A loom has to pass the end of a removable battery in a carrier vehicle. The battery slides out sideways several times a week and mustn't snag a cable.

Heights are from the floor, x is rearward from the wheels' axle, and y is to the right of the middle.
- Two steel bars cross above at x = 220 and 326. Their undersides are at 194 mm, and each has a countersunk M4 hole from above at y = 64.
- The battery's end face is at y = 48, its top at 177 mm, from x = 117 to 313.
- Its plug, socket and their bracket lie to the right of that face and reach up to 158 mm.
- Switchgear starts at y = 99.
- Two 7 mm cables to the drives run forward from x = 105, at y = 63 and 73, with their tops at 161 mm. They must be held there too, apart from the loom.

Five cables, of 4, 4, 7, 5 and 5 mm, run lengthwise side by side. They join from the right. The fitter must be able to lay them in after mounting, and they must stay put over floor joints. 300 a year.

The cables need a floor over the plug and a wall toward the battery, but an open side on the right. Folded 2 mm 5052 sheet gives all that with three bends, and it is light.

The wall stands at y = 52, 4 mm from the battery, and is 33 mm high. At its top a 20 mm flange turns to the right and lies under the bars. Press-in M4 nuts at y = 64 take the screws from above, so nobody has to hold a nut underneath.

The floor's underside is at 161 mm, 3 mm above the socket's bracket. It is 32 mm wide overall, which takes the five cables' 25 mm in one layer. On the right a lip only 13 mm high keeps them in and leaves room to lay them over it.

Six pairs of slots in the floor take cable ties. The pairs at x = 40 and 98 also hold the drives' two cables, under the floor. The trough runs from x = 25 to 345, past both sides of the battery.

CAD program (CadQuery, mm):

```python
"""Cable trough. Hangs under the rear cross bars. Its wall and floor part the loom from the battery and its plug; slots take the ties.

x and y are the brief's; z = 0 is the trough's underside, at a height of 161 mm.
"""

import cadquery as cq

CLINCH = {3: (4.2, 6.3, 1.5), 4: (5.4, 7.9, 2)}  # self-clinching nuts: hole, body and its height
LARGE_X = (-131, 326)
SMALL_X = (-220, 220)
BARS_X = sorted(LARGE_X + SMALL_X)
TRUNK_Y = 64
TROUGH_FROM, TROUGH_TO, TROUGH_Y, TROUGH_W, TROUGH_H, TROUGH_FLANGE, TROUGH_LIP, TROUGH_T = 25, 345, 52, 32, 33, 20, 13, 2
TIE_PITCH = 58
TIE_SPAN = 11

wall, lip = TROUGH_Y, TROUGH_Y + TROUGH_W
inner, outer = TROUGH_T, 2 * TROUGH_T  # bend radii

trough = (
    cq.Workplane("YZ")
    .workplane(offset=TROUGH_FROM)
    .moveTo(wall + TROUGH_FLANGE, TROUGH_H)
    .lineTo(wall + outer, TROUGH_H)
    .tangentArcPoint((-outer, -outer))
    .lineTo(wall, outer)
    .tangentArcPoint((outer, -outer))
    .lineTo(lip - outer, 0)
    .tangentArcPoint((outer, outer))
    .lineTo(lip, TROUGH_LIP)
    .lineTo(lip - TROUGH_T, TROUGH_LIP)
    .lineTo(lip - TROUGH_T, TROUGH_T + inner)
    .tangentArcPoint((-inner, -inner))
    .lineTo(wall + TROUGH_T + inner, TROUGH_T)
    .tangentArcPoint((-inner, inner))
    .lineTo(wall + TROUGH_T, TROUGH_H - TROUGH_T - inner)
    .tangentArcPoint((inner, inner))
    .lineTo(wall + TROUGH_FLANGE, TROUGH_H - TROUGH_T)
    .close()
    .extrude(TROUGH_TO - TROUGH_FROM)
)
trough = (
    trough.copyWorkplane(cq.Workplane("XY", origin=(0, 0, TROUGH_H)))
    .pushPoints([(x, TRUNK_Y) for x in BARS_X[2:]])
    .hole(CLINCH[4][0], TROUGH_T)
)
trough = (
    trough.copyWorkplane(cq.Workplane("XY", origin=((TROUGH_FROM + TROUGH_TO) / 2, TROUGH_Y + TROUGH_W / 2, 0)))
    .rarray(TIE_PITCH, TIE_SPAN, 6, 2)
    .slot2D(8, 2.5)
    .cutBlind(TROUGH_T)
)

result = trough
```
